Two square posts lift an 18 kg robot under a drone, and each needs a foot that joins it to the robot's roof plate. The post is 15 mm tube, 12 mm inside. The plate is 6 mm thick with two 5.5 mm holes, 24 mm apart across the robot. An M4 cross bolt passes each post, in line with those two holes, 57 mm above the front foot's seat, but only 37 mm above the rear one's, which stands on a 20 mm spacer block, and one design should serve both. A hook 330 mm above the front seat pulls with 180 N, 21 mm to one side of the post and up to 15 degrees off plumb. The foot passes a 42 × 22 mm opening in a cover. Crews clip an earthing eye to the front foot with an M4 wing screw. Rain and ice reach it all; 240 a year are wanted.

The side pull makes this a bending part. I mill it in one piece from 7075: a block with a square tang that fills the tube.

The tang is 11.7 mm square and 40 mm long, with 0.3 mm of play in the tube and a chamfered tip. It has cross holes at both 37 and 57 mm, so the same foot fits front and rear. At the lower hole, the leaning pull and the offset make about 17.3 N m. The remaining 7.2 × 11.7 mm section takes that at 105 MPa, far below what 7075 bears.

The base is 40 × 20 mm, 1 mm clear of the cover all round. Two M5 threads enter it from below, 11.5 mm deep. Its sides stand straight for 12 mm, then slope in to a 22.7 mm wide shoulder at 27 mm, on which the tube stands. An M4 thread in one broad face takes the earthing eye.

Bare 7075 pits in rain and ice, so the foot is black anodised, 20 µm thick. That adds about 0.02 mm to the tang's width, which its 0.3 mm of play allows. The coat insulates, so the M4 thread and both M5 threads are masked, since the earthing eye reaches the robot through them. Their screws close the M5 threads; grease keeps the wet out of the M4 thread, which stays empty on the rear foot.

The model, in CadQuery:

```python
"""Mast foot."""

import math
import cadquery as cq

PITCH = {3: 0.5, 4: 0.7, 5: 0.8, 6: 1.0, 8: 1.25}
CLEAR = {3: 3.4, 4: 4.5, 5: 5.5}
TUBE, TUBE_WALL = 15, 1.5
CHEEK_TOP_H = 97
SPINE_T = 6
SPINE_TOP = CHEEK_TOP_H + SPINE_T
HUMP_H = 123
FOOT_TALL = 27
FOOT_X = 20
FOOT_Y = 10
FOOT_SCREW_X = 12
TANG_L = 40
FOOT_SIDE = 12
FOOT_SLOPE = 30
TANG_LEAD = 0.8
WING_SCREW_Z = 16
TANG = TUBE - 2 * TUBE_WALL - 0.3
STRIP_H = (160, 374)


def mirrored(half):
    """The corners of a symmetric outline, from those of its right half."""
    return [*half, *[(-x, *rest) for x, *rest in reversed(half) if x]]


def tap(mouths, size, depth):
    """A blind thread, drilled three pitches deeper."""
    thread = mouths.circle(size / 2).extrude(depth)
    drill = mouths.circle((size - PITCH[size]) / 2).extrude(depth + 3 * PITCH[size])
    return thread.union(drill)


block = (
    cq.Workplane("XY")
    .rect(2 * FOOT_X, 2 * FOOT_Y)
    .extrude(FOOT_TALL)
    .edges("|Z")
    .fillet(2)
)
tang = (
    cq.Workplane("XY", origin=(0, 0, FOOT_TALL))
    .rect(TANG, TANG)
    .extrude(TANG_L)
    .edges("|Z")
    .fillet(1.5)
    .faces(">Z")
    .chamfer(TANG_LEAD)
)
foot = (
    cq.Workplane("XZ")
    .polyline(mirrored([(FOOT_X, 0), (FOOT_X, FOOT_SIDE), (FOOT_X - (FOOT_TALL - FOOT_SIDE) * math.tan(math.radians(FOOT_SLOPE)), FOOT_TALL)]))
    .close()
    .extrude(FOOT_Y, both=True)
    .intersect(block)
    .union(tang)
)

# the post's cross bolt, as front or as rear foot
bolts = (
    cq.Workplane("YZ", origin=(-TANG / 2, 0, 0))
    .pushPoints([(0, STRIP_H[0] - base) for base in (SPINE_TOP, HUMP_H)])
    .circle(CLEAR[4] / 2)
    .extrude(TANG)
)
foot_screws = cq.Workplane("XY").pushPoints([(side * FOOT_SCREW_X, 0) for side in (-1, 1)])
wing_screw = cq.Workplane("ZX", origin=(0, -FOOT_Y, WING_SCREW_Z))

foot = foot.cut(bolts).cut(tap(foot_screws, 5, 11.5)).cut(tap(wing_screw, 4, 10))

result = foot  # black anodised, with the M4 thread and both M5 threads masked for the earthing eye
```
